The slipping clutch in a robot's neck is loaded by a coil spring round a hollow spindle. Something has to close the spindle's lower end and hold the spring there. Zero is the spindle's end face, with up toward the clutch.

- Spindle: glass-filled nylon, 11 mm bore, 19.4 mm outside at its end. Its end face can take small screws, up to 2.2 mm. Two keyways for the clutch, 4.3 mm wide and 2 mm deep there, run out through it on opposite sides, at +Y and -Y.
- A cable harness is threaded through the bore with its plug on and later twists there. Nothing may narrow the bore or leave an edge across it.
- Spring: 26 mm outside, 1.6 mm wire, 11 mm long when fitted, pushing with about 22 N. It stands on the level of the end face and must stay centred.
- Everything here turns together with the spindle.
- It must come off again for service. 20,000 a year.

The part is a flanged cap, moulded in acetal. Its 2 mm flange is 29 mm across, so the 26 mm spring has a full seat with 1.5 mm to spare all round.

A collar 2.5 mm high does two things. Inside, at 19.6 mm, it slips over the spindle's end and centres the cap. Outside, at 22.3 mm, it pilots the spring, whose inside is 22.8 mm.

The bore is 11 mm, the same as the spindle's, so the plug meets no step. That leaves a narrow ring for fastening. Two 2.2 mm screws sit midway between the keyways, 7.6 mm from the axis, the middle of the spindle's wall, where their 4.2 mm heads just clear the bore. Each carries about 11 N of the spring's push. They undo for service, which a snap fit under constant load would make awkward.

CAD program (OpenSCAD, mm):

```openscad
// Spring retainer. Heights count from the table under the robot, upward; the spindle's end face is at SPINDLE_END, z = 65.8.

$fn = 96;
eps = 0.01;

PLATE = 2;  // thickness of the flange
SMALL_CLEAR = 2.5;
DECK = 106;
BEARING_W = 7;
BEARING_SPREAD = 16;
BEARING_AT = DECK - BEARING_W;
LOWER_AT = BEARING_AT - BEARING_SPREAD;
SHAFT_D = 19.8;
CABLE_BORE = 11;
GEAR_AT = LOWER_AT - 4;
CLUTCH_T = 2.2;
SPRING_PILOT = 22.3;
SPRING_D = 26;
SPRING_L = 11;
SPINDLE_END = GEAR_AT - CLUTCH_T - SPRING_L;
RETAINER_SCREWS = [[-7.6, 0], [7.6, 0]];

module holes(places, d, start, end) {
    for (p = places)
        translate([p[0], p[1], start - eps])
            cylinder(d = d, h = end - start + 2 * eps);
}

// A profile of [radius, z], revolved.
module turned(profile) {
    rotate_extrude()
        polygon(profile);
}

bore = CABLE_BORE / 2;
socket = SHAFT_D / 2 - 0.1;
rim = SPRING_D / 2 + 1.5;
under = SPINDLE_END - PLATE;

module retainer() {
    difference() {
        turned([
            [bore, under],
            [rim, under],
            [rim, SPINDLE_END],
            [SPRING_PILOT / 2, SPINDLE_END],
            [SPRING_PILOT / 2, SPINDLE_END + 2.2],
            [SPRING_PILOT / 2 - 0.3, SPINDLE_END + 2.5],
            [socket + 0.3, SPINDLE_END + 2.5],
            [socket, SPINDLE_END + 2.2],
            [socket, SPINDLE_END],
            [bore, SPINDLE_END]
        ]);
        holes(RETAINER_SCREWS, SMALL_CLEAR - 0.1, under, SPINDLE_END);
    }
}

retainer();
```
